Two sprung castors steady the drive end of a 1 t truck, and each hangs from a bracket under a 20 mm steel plate. Please design that bracket. Take the castor's swivel axis as datum. The castor's top plate is 135 mm across the truck by 110 mm along it and 3 mm thick, with four M8 by 12 bolts on 105 by 80 mm, put in from below. Its upper face must lie 115 mm under the truck's plate. Inboard, a milled seat in the plate above begins 97 mm from the axis, and weld heat must stay off it. Outboard the side wall is 124 mm away, and a fan opening starts 74 mm ahead. The castor's wheel trails the swivel axis by 38 mm. The castor is preloaded to 1 kN and rated for 3.4 kN. Quantity is 300 a year.

A U bent from one strip bridges the 115 mm with two bends and leaves only the tops of its two sides to weld. I laser-cut it from 8 mm S235. It is 180 mm wide, so the inboard seam stays 7 mm clear of the milled seat, and 120 mm long, which stops short of the fan opening.

The bends have a 20 mm outer radius. That leaves 140 mm of flat for the castor's 135 mm plate.

The bolts screw straight into the bracket: 12 mm less the castor's 3 mm plate fills the 8 mm of thread, so no nuts have to be held inside the U. The castor pushes up through its swivel, in the middle of a base that spans 172 mm between the sides. Taken as simply supported, 3.4 kN bends it by 146 N m. The wheel's 38 mm of trail adds a couple of 129 N m, and half of that comes on top when the wheel stands across the truck. That makes 211 N m at most, or 165 MPa over the base's 120 mm length, and S235 yields at 235 MPa.

The model, in FreeCAD:

```python
"""Castor bracket."""

import FreeCAD as App
import Part
from FreeCAD import Vector

PLATE = 20  # thickness of the truck's plate above
DRIVE_PLATE_TOP = 290
CASTOR_H = 155
CASTOR_HOLES = (105, 80)
CASTOR_BRACKET, CASTOR_BRACKET_T = (180, 120), 8  # its inboard seam keeps clear of the milled seat in the plate above
SIDES = (1, -1)


def corners_of(size):
    return [(a * size[0] / 2, b * size[1] / 2) for a in SIDES for b in SIDES]


def rounded_block(half, bottom, top, radius):
    """A block as wide as the bracket, with its two lower long edges rounded."""
    width = CASTOR_BRACKET[1]
    block = Part.makeBox(2 * half, width, top - bottom, Vector(-half, -width / 2, bottom))
    edges = [e for e in block.Edges
             if abs(e.CenterOfMass.y) < 1e-6 and abs(e.CenterOfMass.z - bottom) < 1e-6]
    return block.makeFillet(radius, edges)


half, height = CASTOR_BRACKET[0] / 2, DRIVE_PLATE_TOP - PLATE - CASTOR_H
outside = rounded_block(half, 0, height, 2.5 * CASTOR_BRACKET_T)
inside = rounded_block(half - CASTOR_BRACKET_T, CASTOR_BRACKET_T, height, 1.5 * CASTOR_BRACKET_T)
bracket = outside.cut(inside)
for x, y in corners_of(CASTOR_HOLES):
    bracket = bracket.cut(Part.makeCylinder(8 / 2, CASTOR_BRACKET_T, Vector(x, y, 0)))

result = bracket.removeSplitter()
Part.show(result)
```
